Twelve fibre-optic ports sit side by side on the front of a 1U rack box. This part closes that front and carries them. Heights in mm are from the box's underside, depths from its front face.
- The steel body behind is 426 wide and starts 2.3 back. Its floor's top face is at 1, its side walls' inner faces are 212 from the middle, with a 1 mm inside bend radius at the floor, and its top is at 42.6.
- A 1 mm lid lies on the body; nothing may stand above 44.45.
- Each port is an SC adapter with a body of 12.8 x 9.3 and a flange of 22 x 9.3 x 3, standard footprint 13.1 x 9.5. It is held from the front by two M2 x 5 screws, 18 apart.
- Ports at least 25 between centres; any one can be changed alone.
- Plugs are pushed in with up to 20 N.
- 10,000 a year, for dry rooms.

Two M2 screws per port need 24 threads, and 1 mm sheet gives each only 2.5 pitches. So the holes are drawn into collars 0.8 mm high, which makes 1.8 mm or 4.5 pitches, and the 5 mm screw reaches through them under its 3 mm flange.

The panel is DC01 steel, 1 mm thick, from a progressive die. The collars are drawn in whole metal before the cut-outs are pierced between them. Cut-outs are 13.3 x 9.7 mm, so a powder coat of 0.07 mm still leaves the standard opening. Threads are masked.

The adapters stand upright at a pitch of 31.75 mm. The row is 349 mm long and leaves 22 mm free between flanges.

The top flange lies over the body at 42.6 mm and ends at 43.6, level with the lid. The foot lies on the floor, reaches 14 mm back and is spot welded there. It stops 2.5 mm short of each end, clear of the floor's bend.

CAD program (CadQuery, mm):

```python
"""Front panel."""

import cadquery as cq

RACK_H = 43.6
MID = RACK_H / 2
T = 1
WIDTH = 426
RELIEF = 0.5
PANEL_TOP = 11.5
PANEL_FOOT = 14  # spot welded to the floor
PORTS, PORT_PITCH = 12, 31.75
CUTOUT_L, CUTOUT_W = 13.3, 9.7  # the footprint's 13.1 x 9.5, and room for the paint
PORT_SCREW = 2
PORT_SCREW_PITCH = 18
PORT_COLLAR_H = 0.8
SIDES = (-1, 1)
PORT_XS = [(i - (PORTS - 1) / 2) * PORT_PITCH for i in range(PORTS)]
PORT_SCREWS = [(x, MID + s * PORT_SCREW_PITCH / 2) for x in PORT_XS for s in SIDES]

panel = (
    cq.Workplane("YZ", origin=(-WIDTH / 2, 0, 0))
    .moveTo(PANEL_TOP, RACK_H)
    .lineTo(2 * T, RACK_H)
    .tangentArcPoint((-2 * T, -2 * T))
    .lineTo(0, 3 * T)
    .tangentArcPoint((2 * T, -2 * T))
    .lineTo(PANEL_FOOT, T)
    .lineTo(PANEL_FOOT, 2 * T)
    .lineTo(2 * T, 2 * T)
    .tangentArcPoint((-T, T))
    .lineTo(T, RACK_H - 2 * T)
    .tangentArcPoint((T, T))
    .lineTo(PANEL_TOP, RACK_H - T)
    .close()
    .extrude(WIDTH)
)

# the foot passes between the side walls
panel = panel.cut(
    cq.Workplane("XY", origin=(0, 0, T))
    .pushPoints([(s * WIDTH / 2, 0) for s in SIDES])
    .box(2 * (2 * T + RELIEF), 2 * PANEL_FOOT, 2 * (2 * T + RELIEF))
)

# SC simplex cut-outs, each between two collars tapped M2
collars = (
    cq.Workplane("XZ", origin=(0, T, 0))
    .pushPoints(PORT_SCREWS)
    .circle((PORT_SCREW + T) / 2)
    .extrude(-PORT_COLLAR_H)
)
cutouts = (
    cq.Workplane("XZ")
    .pushPoints([(x, MID) for x in PORT_XS])
    .rect(CUTOUT_W, CUTOUT_L)
    .extrude(-T - PORT_COLLAR_H)
)
screw_holes = (
    cq.Workplane("XZ")
    .pushPoints(PORT_SCREWS)
    .circle(PORT_SCREW / 2)
    .extrude(-T - PORT_COLLAR_H)
)

result = panel.union(collars).cut(cutouts).cut(screw_holes)
```
